The lid lock of a centrifuge needs a frame on the base plate, 3,000 a year, that holds its hook down against an estimated 1.1 kN if the rotor bursts. In mm, with z from the plate, x from the hook's pivot and y outward from the hook's inner face, the 3.4 thick hook turns on an M4 shoulder screw at z 30.5 and must stop with its edge at x -4 above the pivot, a 4 mm lifter slides upright at x 0, y 9.5 and stops after 7, and M4 screws come up through the plate at x -7.5 and -17, y 8. Two microswitches, each on M2 screws 9.5 apart, sit at x -16.8, z 16.2 (screws upright) and x 17.7, z 35.8 (screws level), between a bowl wall at y -5.9, a solenoid from x 25.4, 24 high, and the lid's striker, down to z 45.

Hook, lifter and both switches need one upright wall and two shelves, which a channel bent from 3.04 mm S235 gives in one piece; it is laser-cut and zinc-plated.

The lifter runs through 4.3 mm holes in the lower and upper flanges, 36 mm apart, so it stays upright, and the upper flange also ends its travel. That flange is only 8.5 mm wide, and its edge at x -4 stops the hook. An arm above the solenoid carries the lid's switch. The switches' holes are slots, so they can be set.

The foot is the weak place. The pull acts 6.3 mm inside the screws, where the holes leave 15.4 mm of width: 1,100 × 6.3 = 6,900 N mm, against 235 × 15.4 × 3.04² / 4 = 8,400 N mm to bend it right through. The pull also lies 7.5 mm beside the nearer screw, so a burst may bend it; a test must decide.

CAD program (FreeCAD, mm):

```python
"""Lock frame. Here the plate's top lies at z 27.5 and the hook's inner face at y 79; x runs from the hook's pivot."""

import FreeCAD as App
import Part
from FreeCAD import Vector

CLEAR = {2: 2.4, 3: 3.4, 4: 4.5}
PLATE_TOP = 27.5
FRAME_T, FRAME_Y, FRAME_TOP, FRAME_X, FRAME_FOOT_Y, GUIDE_Y = 3.04, 78.7, 70, (-22, 4.5), 102, 94
HOOK_BACK = -4
PIVOT_Z = 58
LIFTER_Y = 88.5
LIFTER_D = 4
FRAME_SCREWS = [(-7.5, 87), (-17, 87)]
SWITCH_AT = (-16.8, 43.7)
SWITCH_HOLES = 9.5
LID_SWITCH_AT = (17.7, 63.25)
SWITCH_ARM = (8, 27, 55, 68.5)  # from and to, in x and in z


def span(x0, x1, z0, z1):
    return (x0, z0), (x1, z0), (x1, z1), (x0, z1)


SWITCH_SCREWS = [(SWITCH_AT[0], SWITCH_AT[1] + side * SWITCH_HOLES / 2) for side in (-1, 1)]
LID_SWITCH_SCREWS = [(LID_SWITCH_AT[0] + side * SWITCH_HOLES / 2, LID_SWITCH_AT[1]) for side in (-1, 1)]
SWITCH_SLOT, PIVOT_HOLE, RELIEF_Z = (4.4, CLEAR[2]), 4.1, FRAME_TOP - 2 * FRAME_T - 2

back, left, right = FRAME_Y - FRAME_T, *FRAME_X


def switch_slots():
    """The two switches are set in these."""
    length, width = SWITCH_SLOT
    r = width / 2
    c = length / 2 - r
    outline = Part.Wire([
        Part.LineSegment(Vector(-c, 0, -r), Vector(c, 0, -r)).toShape(),
        Part.Arc(Vector(c, 0, -r), Vector(c + r, 0, 0), Vector(c, 0, r)).toShape(),
        Part.LineSegment(Vector(c, 0, r), Vector(-c, 0, r)).toShape(),
        Part.Arc(Vector(-c, 0, r), Vector(-c - r, 0, 0), Vector(-c, 0, -r)).toShape(),
    ])
    slot = Part.Face(outline).extrude(Vector(0, FRAME_T, 0))
    slots = []
    for places, turn in ((SWITCH_SCREWS, 0), (LID_SWITCH_SCREWS, 90)):
        turned = slot.rotated(Vector(0, 0, 0), Vector(0, 1, 0), turn)
        slots += [turned.translated(Vector(x, back, z)) for x, z in places]
    return slots


def rounded_block(inset):
    """A block as wide as the frame, with its two long back edges rounded."""
    y = back + inset
    block = Part.makeBox(right - left, FRAME_FOOT_Y - back, FRAME_TOP - PLATE_TOP - 2 * inset,
                         Vector(left, y, PLATE_TOP + inset))
    edges = [e for e in block.Edges if abs(e.CenterOfMass.y - y) < 0.01 and e.BoundBox.XLength > 1]
    return block.makeFillet(2 * FRAME_T - inset, edges)


FRAME_ARM = [(FRAME_X[1], SWITCH_ARM[2]), *span(*SWITCH_ARM)[1:], (SWITCH_ARM[0], RELIEF_Z), (FRAME_X[1], RELIEF_Z)]

frame = rounded_block(0).cut(rounded_block(FRAME_T))
frame = frame.cut(Part.makeBox(right - left, 20, 20, Vector(left, GUIDE_Y, PIVOT_Z)))
# the top flange is narrow; its edge stops the hook
frame = frame.cut(Part.makeBox(30, 30, 10, Vector(HOOK_BACK - 30, back, RELIEF_Z)))

height = FRAME_TOP - PLATE_TOP + 2
frame = frame.cut(Part.makeCylinder(LIFTER_D / 2 + 0.15, height, Vector(0, LIFTER_Y, PLATE_TOP - 1)))
for x, y in FRAME_SCREWS:
    frame = frame.cut(Part.makeCylinder(2, height, Vector(x, y, PLATE_TOP - 1)))

arm = Part.makePolygon([Vector(x, back, z) for x, z in FRAME_ARM + FRAME_ARM[:1]])
frame = frame.fuse(Part.Face(arm).extrude(Vector(0, FRAME_T, 0))).removeSplitter()

for slot in switch_slots():
    frame = frame.cut(slot)
frame = frame.cut(Part.makeCylinder(PIVOT_HOLE / 2, FRAME_T, Vector(0, back, PIVOT_Z), Vector(0, 1, 0)))

result = frame.removeSplitter()
Part.show(result)
```
